This piece joins a servo's output to the next limb of a small walking robot. There are six in each robot, so 3,600 a year.

Measure from the servo case's bottom face, along the output axis. The output horn's face is at +38.6 mm. It has four screw holes on a 15 mm circle, and a 9.6 mm hub that rises 2.5 mm above the face. On the bottom face sits a bearing bush with a 10 mm journal, which ends at -5.0 mm under a 12.5 mm flange. The bush can be fitted last, from outside. A plate 1.5 mm thick may already lie on the bottom face.

The near end of the case sweeps a radius of 12.6 mm about the axis. The next limb bolts on at a flat face 17 mm from the axis, either by four M2 screws on a 15 mm circle at 45 degrees, or to another horn like the first, hub included.

Peak torque is 0.9 N m, and the robot's weight is 14 N.

The servo is to be held at both ends, so the shape is a U: two cheeks 41.7 mm apart inside, and a web 17 mm from the axis. At this volume I laser-cut and bend it, from 1.52 mm 5052-H32 aluminium.

The horn cheek is a fork with a 10 mm slot. A closed hole would have to drop over the hub, which needs 2.5 mm of movement, and a plate on the case leaves only 1.6 mm. The fork slides in from the side instead. Three screws then carry the torque: 0.9 / (3 x 0.0075) = 40 N each, or 13 MPa on the hole's edge. The other cheek has a 10.3 mm hole for the bush, with 0.4 mm of end play under its flange.

The web has eight 2.2 mm holes on the 15 mm circle, so that one piece suits both kinds of neighbour, and a 10 mm hole for the second hub. Its inner face is 15.5 mm from the axis, which leaves 2.9 mm over the turning case for nuts and screw ends.

The part in build123d (millimetres):

```python
"""Short bracket. z runs along the output axis toward the horn, x toward the web.
z = 0 is midway between the cheeks, at +17.75 mm from the case's bottom face."""

import math
from build123d import *

T = 1.52
BEND_R = T
CORNER = T + BEND_R  # from a bend's outer face to the flat
CLEAR = 2.2
PILOT = 1.6
CASE_H = 34
HORN_GAP, IDLER_GAP = 4.6, 3.1
HALF = (HORN_GAP + CASE_H + IDLER_GAP) / 2  # inner face of a bracket's cheek
OUTER = HALF + T
HORN_CIRCLE = 7.5
CROSS = [(HORN_CIRCLE, 0), (0, HORN_CIRCLE), (0, -HORN_CIRCLE), (-HORN_CIRCLE, 0)]
FORK = CROSS[:3]
DIAGONAL = [(a * HORN_CIRCLE / math.sqrt(2), b * HORN_CIRCLE / math.sqrt(2)) for a in (1, -1) for b in (1, -1)]
BUSH_HOLE = 10.3
CHEEK_W = 20
FORK_W = 10
FORK_TIP = 2.6
WEB_HOLE = 8
SHORT = 17


def outline(*corners):
    """Gives a polygon as a face, its normal up; a corner (x, y, r) is rounded."""
    points = [Vector(*c[:2]) for c in corners]
    face = Face(Wire.make_polygon(points))
    for point, corner in zip(points, corners):
        if len(corner) > 2:
            face = face.fillet_2d(corner[2], [face.vertices().sort_by_distance(point)[0]])
    return face if face.normal_at().Z > 0 else -face


def holes(spots, d):
    with Locations(*spots):
        Circle(d / 2, mode=Mode.SUBTRACT)


def bend(plane, start, end, angle=90, t=T):
    """Bends the sheet that lies on plane along its edge start-end (metal to the left), toward the plane's
    normal if angle is positive. Gives the plane of the flange: x along the edge, y away from the bend."""
    a, b, up = plane.from_local_coords(start), plane.from_local_coords(end), plane.z_dir
    along = (a - b).normalized()
    axis = Axis(a + up * (t + BEND_R if angle > 0 else -BEND_R), along if angle > 0 else -along)
    add(Solid.revolve(Face(Wire.make_polygon([a, b, b + up * t, a + up * t])), abs(angle), axis))
    turned = lambda v: v.rotate(Axis((0, 0, 0), axis.direction), abs(angle))
    return Plane(axis.position + turned((a + b) / 2 - axis.position), turned(along), turned(up))


def web_plane(reach):
    """The inner face of a web whose outer face is reach from the axis: x across it, y along the axis."""
    return Plane.YZ.offset(reach - T)


ORIGIN = [(0, 0)]
reach = SHORT
web_w = CHEEK_W
web_holes = CROSS + DIAGONAL

root, r, flat = reach - CORNER, CHEEK_W / 2, HALF - BEND_R
neck = [(root, web_w / 2), (HORN_CIRCLE, web_w / 2), (FORK_TIP, r)] if web_w < CHEEK_W else [(root, r)]
under = [(x, -y) for x, y in reversed(neck)]
with BuildPart() as part:
    with BuildSketch(web_plane(reach)):
        Rectangle(web_w, 2 * flat)
        holes(ORIGIN, FORK_W if web_w == CHEEK_W else WEB_HOLE)
        holes(web_holes, CLEAR)
        if web_w == CHEEK_W:
            holes([(a * 6.5, b * 11.5) for a in (1, -1) for b in (1, -1)], PILOT)  # spare holes, which neither neighbour uses
    with BuildSketch(Plane.XY.offset(HALF)) as fork:
        add(outline(*neck, (-FORK_TIP, r), (-FORK_TIP, -r), *under))
        Circle(FORK_W / 2, mode=Mode.SUBTRACT)
        Rectangle(r, FORK_W, align=(Align.MAX, Align.CENTER), mode=Mode.SUBTRACT)
        fillet(fork.vertices().group_by(Axis.X)[0], 2.2)
        holes(FORK, CLEAR)
        holes(DIAGONAL[:2], PILOT)
    with BuildSketch(Plane.XY.offset(-OUTER)):
        add(outline(*neck, (0, r), (0, -r), *under))
        Circle(r)
        holes(ORIGIN, BUSH_HOLE)
    extrude(amount=T)
    bend(web_plane(reach), (web_w / 2, flat), (-web_w / 2, flat), -90)
    bend(web_plane(reach), (-web_w / 2, -flat), (web_w / 2, -flat), -90)

result = part.part
```
